We need the driven pulley for a robot's forearm roll axis: 52 teeth, HTD 5M, for a belt 9 mm wide. The driving pulley has flanges on both sides.

Datum is the mounting face of the reducer's hollow input. A 58 mm spigot stands 2.5 mm out from it, and six M3 threads lie on a 66 mm circle. The belt's middle runs 7 mm from that face, and a fixed cover begins at 16 mm. A fixed plastic tube, 53.5 mm outside, passes through the pulley's centre and must not be touched.

At its peak the reducer's input takes 2.4 N·m, and it turns at up to 1,470 rpm. The room is closed and dry. One per robot, 400 robots a year.

The load is small: 2.4 N·m at a pitch radius of 41.4 mm is 58 N of belt pull. Aluminium 6061 is enough and keeps the inertia down. The blank is turned and its grooves are milled.

The other pulley guides the belt, so this one has no flanges and the belt slips on from the side. It is 13 mm long, which covers the 9 mm belt on both sides and stays 3 mm clear of the cover. The 55 mm bore leaves 0.75 mm all round the fixed tube. A recess of 58.06 mm, 3 mm deep, centres the pulley on the spigot.

The six M3 heads sink into 4 mm counterbores. They fit between bore and teeth, with 2.2 mm of metal inside and 2.4 mm under the grooves.

CAD program (CadQuery, mm):

```python
"""Roll pulley. Its axis is y, and heights h count toward -y: the mounting face on the reducer's input lies at h = 94, the face toward the cover at h = 81."""

import math
import cadquery as cq

M3_CLEARANCE, M3_HEAD = 3.4, 6.5
LEAD_IN = 0.5  # chamfer on seats and spigots
FIT = 0.03

BELT_PITCH = 5
BELT_LAND = 0.57
MOTOR_TEETH = 20
ROLL_TEETH = 52
ROLL_BELT = (MOTOR_TEETH, ROLL_TEETH, 83)


def pitch_r(teeth):
    return teeth * BELT_PITCH / (2 * math.pi)


def centres(belt):
    """The distance between the pulleys of a belt (driver's teeth, follower's teeth, its own teeth)."""
    r1, r2 = pitch_r(belt[0]), pitch_r(belt[1])
    straight = belt[2] * BELT_PITCH - math.pi * (r1 + r2)
    return (straight + math.sqrt(straight ** 2 - 8 * (r2 - r1) ** 2)) / 4


ROLL_COVER_H, ROLL_INPUT_H, ROLL_HOLLOW = 81, 94, 55
ROLL_PULLEY_HEAD = 85
GROOVE_D = 3.2
GROOVE_DEPTH = 2.2

outer_r = pitch_r(ROLL_TEETH) - BELT_LAND
hollow_r = ROLL_HOLLOW / 2
seat_r = 29 + FIT


def belt_phases(belt):
    """The angles, from the line of centres, at which a groove of each pulley takes a tooth of the belt."""
    r1, r2, c = pitch_r(belt[0]), pitch_r(belt[1]), centres(belt)
    top, run = math.pi / 2 + math.asin((r2 - r1) / c), math.sqrt(c * c - (r2 - r1) ** 2)
    return math.degrees(top), math.degrees(top - (-run % BELT_PITCH) / r2)


# Turned body, drawn as (radius, -h)
pulley = (
    cq.Workplane("XY")
    .polyline([
        (hollow_r, -ROLL_COVER_H - LEAD_IN),
        (hollow_r + LEAD_IN, -ROLL_COVER_H),
        (outer_r, -ROLL_COVER_H),
        (outer_r, -ROLL_INPUT_H),
        (seat_r + LEAD_IN, -ROLL_INPUT_H),
        (seat_r, -ROLL_INPUT_H + LEAD_IN),
        (seat_r, -91),
        (hollow_r, -91),
    ])
    .close()
    .revolve(360, (0, 0), (0, 1))
)

# The round-bottomed grooves of an HTD 5M pulley
grooves = (
    cq.Workplane("XZ", origin=(0, -ROLL_COVER_H, 0))
    .polarArray(outer_r - GROOVE_DEPTH + GROOVE_D / 2 + 1, 180 + belt_phases(ROLL_BELT)[1], 360, ROLL_TEETH)
    .slot2D(2 + GROOVE_D, GROOVE_D)
    .extrude(ROLL_INPUT_H - ROLL_COVER_H)
)

# Clearance holes, counterbored from the cover's side
result = (
    pulley.cut(grooves)
    .faces(">Y")
    .workplane(origin=(0, -ROLL_COVER_H, 0))
    .polarArray(66 / 2, 0, 360, 6)
    .cboreHole(M3_CLEARANCE, M3_HEAD, ROLL_PULLEY_HEAD - ROLL_COVER_H)
)
```
